The loop grip of a 1.4 kg mains blower needs its removable half, 100,000 a year. Datum: motor axis x = y = 0, seam z = 0, cover on +z; mm.

Fixed half, outer: (−30,20) (−27,73) (14,124.5) (42,135.5) (72,112.5) (119.5,62) (130.5,30) (92,−7) (26,−28). Inner: (−6,25) (−2,68) (17.5,91) (46,79) (89,43.5) (101,34.5) (79,14.5) (22,−3). Its tongue, 1.8 high, lies 1.4 to 2.35 inside the skin. The legs meet a drum, r 44.5.

Screws 3.5: from +z at (4,98) (78,75.5) (113,45.5), into posts ending at z 8; from −z at (−22.5,50) (86,4) (60,−7.5), posts ending at z −1.

From (35,84.5), turned −37°: trigger 24×13 at (0,0); switch 32×22×16 at (7,19); lock button Ø7 at (−1,13.5); capacitor 6×13×12 at (29.5,20); speed wheel Ø26×7 at (−24.2,23), journal Ø4, lug r 5.6–7.4, 270–290°, turning 250° clockwise; board, top z −6.4, pegs (−35.8,9) (−28.3,−51.5).

Cord guard neck Ø12 at (136,25.5), −25°. Fan casing above z 30.

The cover must close on the fixed half, trap what lies inside and come off for repairs. I mould it in flame-retardant PA6-GF30, as live parts lie behind it, and draw it along z without undercuts.

The wall is 2.5 mm. A rebate leaves a 1.25 mm outer rim, which stands 0.15 mm clear of the tongue. Three screw heads sit in 7.4 mm wells at z 10.5, below the palm. The other three screws come from behind into cored 7 mm bosses.

Ribs hold switch and capacitor with 0.1 mm play a side and end 3 mm before the seam, so leads can pass. Two posts hold the board down on its pegs. A boss with a 4.3 mm hole carries the wheel's journal. Beside it, a 90° arc stops the wheel's lug at both ends of travel, and a curved fence keeps leads off the wheel. The button's hole is 7.6 mm wide and dished for a fingertip.

The part in FreeCAD (millimetres):

```python
"""Handle cover."""

import math

import FreeCAD as App
import Part
from FreeCAD import Vector

WALL, DRAFT, RIB_DRAFT = 2.5, 1, 0.6
LIP_HIGH = 1.8
REBATE = 1.25
PILOT, CLEAR, BOSS = {3.5: 2.9, 3.9: 3.2}, {3.5: 3.8, 3.9: 4.3}, {3.5: 7, 3.9: 7.8}  # for thread-forming screws
DRUM_R = 44.5
HANDLE_FULL = 0.8
HANDLE = [
    (-30, 20, -6, 25, 14), (-33.5, 48, -7.5, 47, 14), (-27, 73, -2, 68, 14.5), (-15.5, 94.5, 4.5, 80, 15),
    (-1.5, 110.5, 11, 87.5, 15.5), (14, 124.5, 17.5, 91, 16), (29, 133, 23, 92, 16), (42, 135.5, 27.5, 91, 16),
    (52, 130.5, 32, 89, 16), (60, 121, 37.5, 85.5, 15.5), (72, 112.5, 46, 79, 15.5), (89, 99.5, 59, 66.5, 16),
    (106, 82, 75, 53, 16), (119.5, 62, 89, 43.5, 15.5), (128, 44.5, 97, 38.5, 15), (130.5, 30, 101, 34.5, 15),
    (126.5, 16, 101, 29.5, 14.5), (113.5, 5.5, 95, 23.5, 14.5), (92, -7, 79, 14.5, 14), (63, -20, 55, 4, 14), (26, -28, 22, -3, 14),
]
GRIP_LINE = [(62, 126), (55.5, 113), (56, 104), (62, 97.5), (82, 81.5), (94, 69.5), (103, 57), (110, 52), (118, 51), (130, 53)]
GRIP_LINE_W, GRIP_LINE_DEEP = 1, 0.4
HANDLE_SCREWS, HANDLE_BOSS_TOP, SCREW_SEAT, WELL_D = [(4, 98), (78, 75.5), (113, 45.5)], 8, 10.5, 7.4
LEG_SCREWS = [(-22.5, 50), (86, 4), (60, -7.5)]
LEG_BOSS_END = -1


def place(at, turn=0):
    """A place on the seam, turned about z."""
    return App.Placement(Vector(*at), App.Rotation(Vector(0, 0, 1), turn))


def moved(shape, at):
    shape = shape.copy()
    shape.Placement = at.multiply(shape.Placement)
    return shape


SWITCH = place((35, 84.5), -37)
TRIGGER_L = 24
TRIGGER_W = 13
BUTTON_AT = (-1, 13.5)
BUTTON_D = 7
BUTTON_DISH = 13.8
WHEEL_AT = (-24.2, 23)
WHEEL_W = 7
WHEEL_TURN = 250
WHEEL_WAY, WHEEL_SLOT, POCKET, POCKET_FLOOR, POCKET_BACK = 156, (21, 8), (26, 12), 10.3, 8.3  # the wheel stands in a pocket for the thumb
SWITCH_AT = (7, 19)
SWITCH_SIZE = (32, 22, 16)
CAPACITOR_AT, CAPACITOR = (29.5, 20), (6, 13, 12)
SWITCH_RIBS = [((-7, 2), (-7, 34)), ((16, 2), (16, 34)), ((-11, 28.5), (-6, 28.5)), ((15, 20), (34.5, 20)), ((29.5, 9), (29.5, 31))]
RIB_GAP = 3  # the ribs stop short of the seam, for the leads and the air
BOARD_Z = -8
BOARD_T = 1.6
BOARD_PEGS = [(-35.8, 9), (-28.3, -51.5)]
BOARD_TOP = BOARD_Z + BOARD_T
STOP_R, STOP_FROM, STOP_RIB = (5.6, 7.4), 270, 20  # a lug on the wheel meets an arc in the cover, which spares the potentiometer's stops
FENCE_R, FENCE_FROM, FENCE_SPAN = (13.8, 15.1), 250, 85  # keeps the leads off the wheel
JOURNAL = 4
CORD = place((136, 25.5), -25)
CORD_COLLAR_R = 11.5
GUARD_NECK = 12


def polar(r, angle):
    return r * math.cos(math.radians(angle)), r * math.sin(math.radians(angle))


def lean(height, draft=DRAFT):
    return abs(height) * math.tan(math.radians(draft))


def post(d, root, tip, draft=RIB_DRAFT):
    """A drafted round along z, d across at its tip."""
    return Part.makeCone(d / 2 + lean(tip - root, draft), d / 2, abs(tip - root), Vector(0, 0, root), Vector(0, 0, tip - root))


def pin(d, z0, z1):
    return Part.makeCylinder(d / 2, abs(z1 - z0), Vector(0, 0, min(z0, z1)))


def pilot(screw, mouth, floor):
    """The cored hole for a thread-forming screw."""
    return post(PILOT[screw] - 2 * lean(mouth - floor, RIB_DRAFT), mouth, floor)


def block(length, width, root, tip, draft=RIB_DRAFT):
    """A drafted block along z, length x width at its tip."""
    more = lean(tip - root, draft)
    sections = []
    for z, x, y in ((root, length / 2 + more, width / 2 + more), (tip, length / 2, width / 2)):
        corners = [Vector(-x, -y, z), Vector(x, -y, z), Vector(x, y, z), Vector(-x, y, z)]
        sections.append(Part.makePolygon(corners + corners[:1]))
    return Part.makeLoft(sections, True, True)


def rib(a, b, root, tip, thick=1.3):
    dx, dy = b[0] - a[0], b[1] - a[1]
    middle = (a[0] + dx / 2, a[1] + dy / 2)
    return moved(block(math.hypot(dx, dy), thick, root, tip), place(middle, math.degrees(math.atan2(dy, dx))))


def sector(radii, start, span, root, tip):
    """A drafted piece of a ring along z, at its sizes at its tip."""
    sections = []
    for z, more in ((tip, 0), (root, lean(root - tip, RIB_DRAFT))):
        inner, outer = radii[0] - more, radii[1] + more
        a, b = [math.degrees(math.asin(more / r)) for r in (inner, outer)]
        p1 = Vector(*polar(inner, start - a), z)
        p2 = Vector(*polar(outer, start - b), z)
        p3 = Vector(*polar(outer, start + span + b), z)
        p4 = Vector(*polar(inner, start + span + a), z)
        sections.append(Part.Wire([
            Part.LineSegment(p1, p2).toShape(),
            Part.Arc(p2, Vector(*polar(outer, start + span / 2), z), p3).toShape(),
            Part.LineSegment(p3, p4).toShape(),
            Part.Arc(p4, Vector(*polar(inner, start + span / 2), z), p1).toShape(),
        ]))
    return Part.makeLoft(sections, True, True)


def turned(profile):
    """A profile of (radius, z) revolved about z."""
    points = [Vector(r, 0, z) for r, z in profile]
    return Part.Face(Part.makePolygon(points + points[:1])).revolve(Vector(0, 0, 0), Vector(0, 0, 1), 360)


def finer(rows, steps=3):
    """Rows at finer steps, on smooth curves through the given ones."""
    rows = [[2 * a - b for a, b in zip(*rows[:2])], *rows, [2 * b - a for a, b in zip(*rows[-2:])]]
    blend = lambda t, a, b, c, d: b + t * (c - a + t * (2 * a - 5 * b + 4 * c - d + t * (3 * (b - c) + d - a))) / 2
    return [[blend(i / steps, *v) for v in zip(*rows[k:k + 4])] for k in range(len(rows) - 3) for i in range(steps)] + [rows[-2]]


def arched(rows, inset, full):
    """A loft of drafted arches from a left rail to a right rail, sunk by inset. full: 0.55 is round, 1 nearly square."""
    rows, sections = finer(rows), []
    for before, row, after in zip([rows[0], *rows], rows, [*rows[1:], rows[-1]]):
        feet = []
        for k, side in ((0, 1), (2, -1)):
            way = Vector(after[k] - before[k], after[k + 1] - before[k + 1], 0).normalize()
            feet.append(Vector(row[k], row[k + 1], -1) + Vector(way.y, -way.x, 0) * (side * inset))
        middle, rise = (feet[0] + feet[1]) * 0.5, Vector(0, 0, row[4] - inset + 1)
        edges = []
        for p in feet:
            curve = Part.BezierCurve()
            curve.setPoles([
                p,
                p + (rise + (middle - p).normalize() * lean(rise.z)) * full,
                middle + rise + (p - middle) * full,
                middle + rise,
            ])
            edges.append(curve.toShape())
        edges.append(Part.LineSegment(*feet).toShape())
        sections.append(Part.Wire(edges))
    return Part.makeLoft(sections, True, False, False, 8)


ALONG_CORD = CORD.multiply(App.Placement(Vector(0, 0, 0), App.Rotation(Vector(0, 1, 0), 90)))


def handle(inset):
    """One side of the handle, solid, with the collar for the cord."""
    r = CORD_COLLAR_R - inset
    fillet = 3 - inset
    corner, top = Vector(r, 0, -0.3 - inset), Vector(0, 0, 0.3 - inset)
    down, across = Vector(0, 0, -1), (top - corner).normalize()
    half = down.getAngle(across) / 2
    start = corner + down * (fillet / math.tan(half))
    end = corner + across * (fillet / math.tan(half))
    middle = corner + (down + across).normalize() * (fillet / math.sin(half) - fillet)
    profile = Part.Wire([
        Part.makePolygon([end, top, Vector(0, 0, -18), Vector(r, 0, -18), start]),
        Part.Arc(start, middle, end).toShape(),
    ])
    collar = Part.Face(profile).revolve(Vector(0, 0, 0), Vector(0, 0, 1), 360)
    above = Part.makeBox(400, 400, 40, Vector(-200, -200, 0))
    return arched(HANDLE, inset, HANDLE_FULL).fuse(moved(collar, ALONG_CORD)).common(above)


AT_WHEEL = SWITCH.multiply(place(WHEEL_AT, WHEEL_WAY))  # x runs out through the wheel's slot


def pocket_back():
    return moved(block(10, POCKET[0] + 3, 17, 0), AT_WHEEL.multiply(place((POCKET_BACK + 5, 0))))


def handle_openings():
    """Notches in the seam, for the trigger, the speed wheel and the cord guard."""
    wheel = block(8, POCKET[0] - 0.5, -0.5, POCKET[1] / 2, 2)
    edges = [e for e in wheel.Edges if e.BoundBox.ZMin > POCKET[1] / 2 - 0.1 and e.BoundBox.XLength > 1]
    wheel = moved(wheel.makeFillet(5, edges), place((POCKET_FLOOR + 4.3, 0)))
    wheel = wheel.fuse(moved(block(6, WHEEL_SLOT[0], -0.5, WHEEL_SLOT[1] / 2, 2), place((POCKET_BACK, 0))))
    return [
        moved(block(TRIGGER_L + 0.8, 10, -0.5, TRIGGER_W / 2 + 0.4, 3), SWITCH.multiply(place((0, 3)))),
        moved(wheel, AT_WHEEL),
        moved(turned([(0, -4), (GUARD_NECK / 2, -4), (GUARD_NECK / 2, 1.5), (0, 2)]), ALONG_CORD),
    ]


def trigger_shroud():
    length, width, high, fillet = TRIGGER_L + 6, 9, TRIGGER_W / 2 + 2.7, 1.5
    x, y = length / 2 - fillet, width / 2 - fillet
    sections = []
    for z, r in ((0, fillet), (high, fillet - lean(high, 2))):
        arcs = []
        for cx, cy, angle in ((x, y, 0), (-x, y, 90), (-x, -y, 180), (x, -y, 270)):
            arcs.append(Part.Arc(*[Vector(cx, cy, z) + Vector(*polar(r, angle + turn)) for turn in (0, 45, 90)]))
        edges = []
        for arc, following in zip(arcs, arcs[1:] + arcs[:1]):
            edges += [arc.toShape(), Part.LineSegment(arc.EndPoint, following.StartPoint).toShape()]
        sections.append(Part.Wire(edges))
    return Part.makeLoft(sections, True, True)


def handle_half():
    """What both halves share, drawn above the seam."""
    curve = Part.BSplineCurve()
    curve.interpolate([Vector(*p) for p in GRIP_LINE])
    path = curve.toShape()
    start, up = Vector(*GRIP_LINE[0]), Vector(0, 0, 20)
    side = path.tangentAt(path.FirstParameter).cross(Vector(0, 0, 1)).normalize() * (GRIP_LINE_W / 2)
    corners = [start - up - side, start + up - side, start + up + side, start - up + side]
    profile = Part.makePolygon(corners + corners[:1])
    grip_line = Part.Wire([path]).makePipeShell([profile], True, False).cut(handle(GRIP_LINE_DEEP))

    ribs = [rib(a, b, 17, RIB_GAP) for a, b in SWITCH_RIBS]
    ribs = ribs[0].multiFuse(ribs[1:])
    for at, (length, width, high) in ((SWITCH_AT, SWITCH_SIZE), (CAPACITOR_AT, CAPACITOR)):
        ribs = ribs.cut(moved(block(length + 0.2, width + 0.2, 0, high / 2 + 0.1), place(at)))

    # the trigger's shroud
    shroud = moved(trigger_shroud(), SWITCH.multiply(place((0, 4.5))))
    room = handle(WALL).cut(moved(ribs, SWITCH)).cut(pocket_back())
    return handle(0).cut(grip_line).fuse(shroud).cut(room)


def drum_room():
    return post(2 * DRUM_R + 0.2, -1, 17)


def button_hole():
    r = BUTTON_D / 2 + 0.3
    hole = turned([(0, 9), (r, 9), (r, BUTTON_DISH), (r + 3, BUTTON_DISH + 3), (0, BUTTON_DISH + 3)])
    return moved(hole, SWITCH.multiply(place(BUTTON_AT)))


rebated = handle(REBATE)

bosses = []
for at in HANDLE_SCREWS:
    bosses.append(moved(post(WELL_D + 3.4, 17, HANDLE_BOSS_TOP), place(at)))
for at in LEG_SCREWS:
    bosses.append(moved(post(BOSS[3.5], 17, LEG_BOSS_END), place(at)))
for piece in (
    post(JOURNAL + 3, 17, WHEEL_W / 2 + 0.3),
    sector(STOP_R, STOP_FROM + STOP_RIB, 360 - WHEEL_TURN - STOP_RIB, 17, WHEEL_W / 2 + 0.5),
    sector(FENCE_R, FENCE_FROM, FENCE_SPAN, 17, -RIB_GAP),
):
    bosses.append(moved(piece, SWITCH.multiply(place(WHEEL_AT))))
for at in BOARD_PEGS:
    bosses.append(moved(post(3.8, 17, BOARD_TOP), SWITCH.multiply(place(at))))  # these hold the board down
below = Part.makeBox(200, 200, 12, Vector(-50, -50, -12))
bosses = bosses[0].multiFuse(bosses[1:]).common(rebated.fuse(below))

# the body's outline on its seam, as a slab on z = 0
seam = min(rebated.Faces, key=lambda face: face.CenterOfMass.z).extrude(Vector(0, 0, LIP_HIGH + 0.2))

cover = handle_half().cut(seam).fuse(bosses)
for opening in handle_openings():
    cover = cover.cut(opening)
cover = cover.cut(drum_room()).cut(button_hole())
for at in HANDLE_SCREWS:
    cover = cover.cut(moved(post(WELL_D, 17, SCREW_SEAT, 3), place(at)))
    cover = cover.cut(moved(pin(CLEAR[3.5], HANDLE_BOSS_TOP, SCREW_SEAT), place(at)))
for at in LEG_SCREWS:
    cover = cover.cut(moved(pilot(3.5, LEG_BOSS_END, 11), place(at)))
cover = cover.cut(moved(pin(JOURNAL + 0.3, 0, 12), SWITCH.multiply(place(WHEEL_AT))))

result = cover.removeSplitter()
Part.show(result)
```
